A small four-wheel robot car needs a deck that ties its two gearboxes and two steering posts together and carries the main circuit board. Datum: the deck's underside at mid-wheelbase; x left, y rearward, mm.

1. Gearbox tops touch the underside at both ends, with 1.9 pilot holes at (±5.5, ±69.8). Each has an open key hole at (0, ±67.8) that the deck must shut.
2. Steering posts, tapped M2.5: (±22, -53). Each may push sideways with 70 N.
3. A battery plug, tapped M2.5, hangs below at (-2.5, 23) and (-2.5, 33).
4. Circuit board: 3.2 holes at (±33, -44) and (±33, 46), underside at z = 8, about 100 g with its computer.
5. Leads rise at x 18 to 20, y 53 to 61; at x -23 to -16, y 53 to 60; and at x -40.5 to -32, y -8 to 23. Edges must not chafe them.
6. The body's inner walls are at x = ±41.
7. 100 a year, indoors.

Everything this deck joins lies in one plane, so it can be a flat sheet with no bends. I laser-cut it from 2 mm 5052-H32 and anodise it. At 100 a year that needs no tooling. A post's 70 N bears on a 2.5 mm screw through 2 mm of sheet, which is 14 MPa.

The outline is 78 mm wide, 2 mm clear of each body wall, and narrows to tongues over the gearboxes. The tongues end at y = ±73.7, so they cover the key holes. Gearboxes, posts and plug get 2.7 mm clearance holes.

The board stands on self-clinching M3 standoffs in 4.2 mm holes, so nobody has to hold a nut under the deck. Two slots of 15 x 11 mm pass the rear leads, and a notch 8 mm deep in the right edge passes the others. Their corners have a 3.5 mm radius, round which a rubber edge strip can be laid.

The slots' outer ends stop at x = ±28.5 for the sake of the two rear standoffs. Clinching M3 standoffs need about 6 mm to any edge, or the sheet bulges there and grips them less. Slots that ran out to x = ±36.5 would pass 4.5 mm from the standoffs' centres; these leave 7.8 mm and still clear the leads, which reach no further out than x = -23.

The part in OpenSCAD (millimetres):

```openscad
// Upper deck. Braces the gearboxes and steering posts, and carries the robot board.

$fn = 96;

WHEELBASE = 170;
PLATE_T = 2;
CLEAR = 2.7;
SHELL_X = 44.5;
DOCK_Y = 28;
DOCK_X = [-7, 2];
DOCK_SCREWS = [for (y = [-5, 5]) [(DOCK_X[0] + DOCK_X[1]) / 2, DOCK_Y + y]];
BOX_X = 10.3;
DECK_SCREWS = [[5.5, 15.2], [-5.5, 15.2]];
POST_X = 22;
POST_Y = -53;
BOARD_X = 37;
BOARD_HOLES = [for (y = [-44, 46], s = [1, -1]) [s * 33, y]];
DECK_SLOTS = [for (s = [1, -1]) [s * 21, 56]];
DECK_SLOT = [15, 11, 3.5];  // width, length, corner; the rear standoffs need 6 mm to any edge
DECK_NOTCH = [-31, -10, 28];  // on the right side: depth x, from y, to y

function unit(v) = v / norm(v);

// The arc that rounds corner p, between its neighbours a and b.
function corner_arc(a, p, b, radius) =
    let (
        u = unit(a - p),
        v = unit(b - p),
        half = acos(u * v) / 2,
        centre = p + unit(u + v) * radius / sin(half),
        first = p + u * radius / tan(half) - centre,
        start = atan2(first[1], first[0]),
        turn = sign(u[1] * v[0] - u[0] * v[1]) * (180 - 2 * half),
        steps = ceil($fn * abs(turn) / 360)
    )
    [for (i = [0:steps])
        centre + radius * [cos(start + turn * i / steps), sin(start + turn * i / steps)]];

// A closed outline through [u, v, radius] corners.
module outline(points) {
    n = len(points);
    xy = [for (p = points) [p[0], p[1]]];
    polygon([for (i = [0:n - 1])
        each corner_arc(xy[(i + n - 1) % n], xy[i], xy[(i + 1) % n], points[i][2])]);
}

// The corners of one half, and their mirror image.
function both_sides(half) =
    concat(half, [for (i = [len(half) - 1:-1:0]) [-half[i][0], half[i][1], half[i][2]]]);

// A rectangle with round corners.
module rounded(centre, width, length, radius) {
    translate(centre)
        offset(r = radius)
            square([width - 2 * radius, length - 2 * radius], center = true);
}

module holes(centres, d) {
    for (centre = centres)
        translate(centre) circle(d = d);
}

// Plan places on the car of [x, y] places on the front (-1) or rear (1) axle.
function on_axle(points, end) =
    [for (p = points) [-end * p[0], end * (WHEELBASE / 2 - p[1])]];

module deck_outline() {
    end = WHEELBASE / 2 - DECK_SCREWS[0][1] + 3.9;
    outline(both_sides([
        [BOX_X, -end, 3],
        [BOX_X, 8 - end, 3],
        [POST_X + 6, POST_Y - 4, 4],
        [BOARD_X + 2, POST_Y + 3, 4],
        [BOARD_X + 2, 64, 3],
        [BOX_X, 64, 3],
        [BOX_X, end, 3]
    ]));
}

function deck_holes() = concat(
    on_axle(DECK_SCREWS, -1),
    on_axle(DECK_SCREWS, 1),
    [[POST_X, POST_Y], [-POST_X, POST_Y]]
);

module deck_notch() {
    x = DECK_NOTCH[0];
    front = DECK_NOTCH[1];
    back = DECK_NOTCH[2];
    rounded([(x - SHELL_X) / 2, (front + back) / 2], SHELL_X + x, back - front, DECK_SLOT[2]);
}

module deck() {
    linear_extrude(height = PLATE_T)
        difference() {
            deck_outline();
            holes(concat(deck_holes(), DOCK_SCREWS), CLEAR);
            holes(BOARD_HOLES, 4.2);  // self-clinching M3 standoffs
            for (centre = DECK_SLOTS)
                rounded(centre, DECK_SLOT[0], DECK_SLOT[1], DECK_SLOT[2]);
            deck_notch();
        }
}

deck();
```
